A motor must turn the large gear of a robot's swing joint. This part goes on the motor's shaft.

- Large gear: 90 teeth, module 2.5, 20° pressure angle, straight teeth; its axis is 145 mm from the motor's.
- Datum: the motor's mounting face. The large gear's teeth lie from 36 to 56 mm in front of it.
- Shaft: 35 mm across, ending at 56 mm, with a 40 mm shoulder at 4 mm. Its 10 × 8 mm key, sunk 5 mm, runs from 5 to 50 mm. The end has an M8 thread, for a screw and a washer 44 mm across and 3 mm thick.
- Room: a bore of 82 mm diameter that ends at 73 mm, filled with grease.
- Peak torque 47 N m, both ways; up to 3620 rpm.
- Yearly need: 800.

A centre distance of 145 mm at module 2.5 makes 116 teeth in all, which leaves 26 here. At 47 N m the tooth force is 47 / 0.0325 = 1450 N. Over the mating 20 mm that gives 1,450 / (20 × 2.5 × 0.35) = 83 MPa at the root. Reversing load and steady running call for hard flanks, so I use 16MnCr5: turned, broached, hobbed and case-hardened, then ground in the bore and on the flanks.

The teeth are 24 mm wide and overlap the large gear by 2 mm on each side, so small axial errors do not matter. Behind them a 50 mm hub, 30 mm long, reaches back to the shaft's shoulder. It leaves 3.6 mm over the keyway's corners.

The whole piece is 54 mm long and stands 2 mm proud of the shaft's end. The washer therefore clamps the pinion against the shoulder and not the shaft.

CAD program (build123d, mm):

```python
"""Swing pinion. z = 0 is the hub's end at the shaft's shoulder, 4 mm in front of the motor's mounting face; z points away from the motor."""

import math
from collections import namedtuple
from itertools import zip_longest
from build123d import *

Facing = namedtuple("Facing", "name way level circles rise")
Seat = namedtuple("Seat", "name way level centre steps leads", defaults=[(0.8,)])  # steps: (diameter, depth); leads: the chamfers at their mouths
Groove = namedtuple("Groove", "name way level centre d width")  # level: its lower flank
Holes = namedtuple("Holes", "name way level spots d depth kind pitch", defaults=[None])  # kind: through, blind, sink, tap, tap through, ream, ream through
Motor = namedtuple("Motor", "square corner flange frame brake encoder_d encoder spigot_d circle bolt shaft_d shaft key end_screw bearing")
Key = namedtuple("Key", "width height sunk length")
Spline = namedtuple("Spline", "major_d minor_d groove")  # four straight-sided grooves; this pinion has a keyway instead


def polar(radius, angle, centre=(0, 0)):
    return centre[0] + radius * math.cos(math.radians(angle)), centre[1] + radius * math.sin(math.radians(angle))


def oblong(u0, u1, v0, v1, *radius):
    return [(u0, v0, *radius), (u1, v0, *radius), (u1, v1, *radius), (u0, v1, *radius)]


CENTRE = (0, 0)
PITCH = {3: 0.5, 4: 0.7, 5: 0.8, 6: 1, 8: 1.25, 10: 1.5, 12: 1.75, 16: 2, 20: 2.5}
PRESS = 0.02
LEAD = 0.5
STOCK = 3
PRESSURE_ANGLE = 20
LARGE_MOTOR = Motor(180, 40, 18, 130, 50, 100, 45, 114.3, 200, 12, 35, 56, Key(10, 8, 5, 45), 8, (40, 80, 18))
SWING_MODULE = 2.5
SWING_PINION_TEETH = 26
SWING_PINION_LENGTH, SWING_PINION_WIDTH, SWING_PINION_HUB_D = 54, 24, 50
SPLINE_PLAY = 0.05
SPLINE_SIDES = {"+X": 0, "+Y": 90, "-X": 180, "-Y": 270}
WAYS = {"+X": (1, 0, 0), "-X": (-1, 0, 0), "+Y": (0, 1, 0), "-Y": (0, -1, 0), "+Z": (0, 0, 1), "-Z": (0, 0, -1)}


def point(axis, level, u, v):
    return Vector({"X": (level, u, v), "Y": (u, level, v), "Z": (u, v, level)}[axis[-1]])


def on(way, level, spot=CENTRE, angle=0):
    """A place on a face: z looks the face's way, and x lies at that angle from u toward v."""
    return Plane(point(way, level, *spot), x_dir=point(way, 0, *polar(1, angle)), z_dir=WAYS[way]).location


def closed(runs, axis, level):
    """A face from single points and three-point arcs, with straight lines between them."""
    runs = [[point(axis, level, *spot) for spot in run] for run in runs]
    edges = []
    for run, following in zip(runs, runs[1:] + runs[:1]):
        if len(run) == 3:
            edges.append(Edge.make_three_point_arc(*run))
        if (following[0] - run[-1]).length > 1e-6:
            edges.append(Edge.make_line(run[-1], following[0]))
    return Face(Wire(edges))


def outline(corners, axis="Z", level=0):
    """A polygon whose corners are rounded where they name a radius."""
    runs = []
    for before, corner, after in zip(corners[-1:] + corners[:-1], corners, corners[1:] + corners[:1]):
        if len(corner) < 3:
            runs.append([corner])
            continue
        here = Vector(corner[:2])
        back, ahead = (Vector(before[:2]) - here).normalized(), (Vector(after[:2]) - here).normalized()
        half = math.acos(back.dot(ahead)) / 2
        leg, bulge = corner[2] / math.tan(half), corner[2] / math.sin(half) - corner[2]
        runs.append([(p.X, p.Y) for p in (here + back * leg, here + (back + ahead).normalized() * bulge, here + ahead * leg)])
    return closed(runs, axis, level)


def belt(circles, axis="Z", level=0, grow=0):
    """The face inside a belt that runs anticlockwise round circles."""
    if len(circles) == 1:
        u, v, r = circles[0]
        return Face(Wire.make_circle(r + grow, Plane(on("+" + axis[-1], level, (u, v)))))
    normals = [math.degrees(math.atan2(b[1] - a[1], b[0] - a[0]) - math.acos((a[2] - b[2]) / math.dist(a[:2], b[:2]))) for a, b in zip(circles, circles[1:] + circles[:1])]
    runs = []
    for (u, v, r), start, end in zip(circles, normals[-1:] + normals[:-1], normals):
        runs.append([polar(r + grow, start + (end - start) % 360 * share, (u, v)) for share in (0, 0.5, 1)])
    return closed(runs, axis, level)


def turned(profile, axis="Z", centre=CENTRE):
    """A profile revolved about an axis through centre."""
    with BuildPart() as part:
        revolve(outline(profile, "Y"), Axis.Z)
    return part.solid().transform_shape(Plane(on("+" + axis, 0, centre)).reverse_transform)


def rod(d, start, end, axis="Z", centre=CENTRE):
    return turned(oblong(0, d / 2, start, end), axis, centre)


def slab(face, way, height, draft=0, edge=0):
    """A face extruded one way, with draft, and rounded at its far edge."""
    direction = Vector(WAYS[way])
    with BuildPart() as part:
        extrude(face if face.normal_at().dot(direction) > 0 else -face, height)
        if draft:
            walls = [f for f in part.faces() if abs(f.normal_at().dot(direction)) < 1e-6]
            add(part.solid().draft(walls, Plane(face.center(), z_dir=direction), draft), mode=Mode.REPLACE)
        if edge:
            fillet(part.faces().sort_by(Axis((0, 0, 0), direction))[-1].edges(), edge)
    return part.solid()


def tap_drill(holes):
    """Diameter and depth of the hole under a thread."""
    pitch = holes.pitch or PITCH[holes.d]
    return round(holes.d - pitch + 0.01, 1), holes.depth + 2 * pitch


def cutters(cut):
    """The metal that a facing, a seat, a groove or a group of holes takes away."""
    if isinstance(cut, Facing):
        return [slab(belt(cut.circles, cut.way, cut.level), cut.way, cut.rise)]
    if isinstance(cut, Groove):
        return [on(cut.way, cut.level, cut.centre) * rod(cut.d, 0, cut.width)]
    if isinstance(cut, Seat):
        profile, top = [], 0
        for (d, depth), lead in zip_longest(cut.steps, cut.leads, fillvalue=0):
            profile += dict.fromkeys([(d / 2 + lead, -top), (d / 2, -top - lead), (d / 2, -depth)])
            top = depth
        return [on(cut.way, cut.level, cut.centre) * turned([(0, STOCK), (profile[0][0], STOCK), *profile, (0, -top)])]
    over = 2 if "through" in cut.kind else 0
    profile = [(0, 0.5), (cut.d / 2, 0.5), (cut.d / 2, -cut.depth - over)]
    if cut.kind == "tap":
        core, depth = tap_drill(cut)
        profile += [(core / 2, -cut.depth), (core / 2, -depth)]
    if cut.kind == "ream":
        profile += [(cut.d / 2 - 0.1, -cut.depth), (cut.d / 2 - 0.1, -cut.depth - 0.5)]
    tool = turned(profile + [(0, profile[-1][1] - 0.3 * cut.d * (cut.kind == "blind"))])
    return [on(cut.way, cut.level, spot) * tool for spot in cut.spots]


def machine(cuts):
    """Takes the cuts from the part that is being built."""
    for kinds in ((Facing,), (Seat, Groove)):
        for cut in cuts:
            if isinstance(cut, kinds):
                add(cutters(cut), mode=Mode.SUBTRACT, clean=False)
    for sinks in (True, False):
        tools = [tool for cut in cuts if isinstance(cut, Holes) and (cut.kind == "sink") == sinks for tool in cutters(cut)]
        if tools:
            add(tools, mode=Mode.SUBTRACT, clean=False)


def keyway_top(d, key):
    return d / 2 + key.height - key.sunk + 0.3


def keyway(d, key, start, end):
    """A hub's keyway, toward +x."""
    return slab(outline(oblong(0, keyway_top(d, key), -key.width / 2, key.width / 2), "Z", start), "+Z", end - start)


def half_tooth(module, teeth, radius, backlash):
    """Half the angle that an involute tooth takes up at a radius."""
    pressure = math.radians(PRESSURE_ANGLE)
    roll = math.acos(min(1, module * teeth / 2 * math.cos(pressure) / radius))
    return math.degrees((math.pi / 2 - backlash / module) / teeth + math.tan(pressure) - pressure - math.tan(roll) + roll)


def spur_backlash(module):
    return 0.04 * module


def spur_outline(module, teeth, backlash):
    """An involute spur gear with a tooth on +x."""
    pitch = module * teeth / 2
    root, tip = pitch - 1.25 * module, pitch + 1.1 * module
    foot = max(root, pitch * math.cos(math.radians(PRESSURE_ANGLE)))
    flank = [(r, half_tooth(module, teeth, r, backlash)) for r in (foot, pitch - 0.2 * module, tip)]
    runs = []
    for k in range(teeth):
        middle = 360 * k / teeth
        tooth = [[polar(r, middle - half) for r, half in flank], [polar(r, middle + half) for r, half in flank[::-1]]]
        runs += [[polar(root, middle - flank[0][1])], *tooth, [polar(root, middle + flank[0][1])]] if foot > root else tooth
    return closed(runs, "Z", 0)


def spline_broach(spline):
    """The corners of a hub's spline, with a tooth on +x."""
    half, corners = (spline.groove.width - PRESS - SPLINE_PLAY) / 2, []
    minor, major = spline.minor_d / 2, spline.major_d / 2 + SPLINE_PLAY
    foot, tip = (math.degrees(math.asin(half / r)) for r in (minor, major))
    for side in SPLINE_SIDES.values():
        corners += [polar(minor, side + foot), *[polar(major, side + tip + (90 - 2 * tip) * k / 10) for k in range(11)], polar(minor, side + 90 - foot)]
    return corners


def bored(outside, bore):
    """A profile closed by a bore with a lead-in at each end."""
    first, last = outside[0][1], outside[-1][1]
    step = math.copysign(LEAD, last - first)
    return outside + [(bore / 2 + LEAD, last), (bore / 2, last - step), (bore / 2, first + step), (bore / 2 + LEAD, first)]


def stepped(*steps):
    """The outside of a turned piece from (diameter, from, to), with a chamfer at both ends."""
    corners = [(d / 2, z) for d, start, end in steps for z in (start, end)]
    (r0, z0), (r1, z1) = corners[0], corners[-1]
    return [(r0 - LEAD, z0), (r0, z0 + LEAD), *corners[1:-1], (r1, z1 - LEAD), (r1 - LEAD, z1)]


Spur = namedtuple("Spur", "module teeth start width bore key hub_d")  # the hub runs from z = 0 to start; key: a key or a spline
SWING_PINION = Spur(SWING_MODULE, SWING_PINION_TEETH, SWING_PINION_LENGTH - SWING_PINION_WIDTH, SWING_PINION_WIDTH, LARGE_MOTOR.shaft_d, LARGE_MOTOR.key, SWING_PINION_HUB_D)


def rim(gear):
    return gear.module * (gear.teeth + 2), gear.start, gear.start + gear.width


def spur_profile(gear):
    hub = [(gear.hub_d, 0, gear.start)] if gear.start else []
    return bored(stepped(*hub, rim(gear)), gear.bore)


gear = SWING_PINION
profile = None
cuts = ()

profile = profile or spur_profile(gear)
beyond = max(z for _, z in profile) + 1
with BuildPart() as wheel:
    revolve(outline(profile, "Y"), Axis.Z)
    extrude(spur_outline(gear.module, gear.teeth, spur_backlash(gear.module)), beyond, both=True, mode=Mode.INTERSECT)
    if isinstance(gear.key, Spline):
        extrude(outline(spline_broach(gear.key)), beyond, both=True, mode=Mode.SUBTRACT)
    elif gear.key:
        add(keyway(gear.bore, gear.key, -1, beyond), mode=Mode.SUBTRACT)
    machine(cuts)

result = wheel.part
```
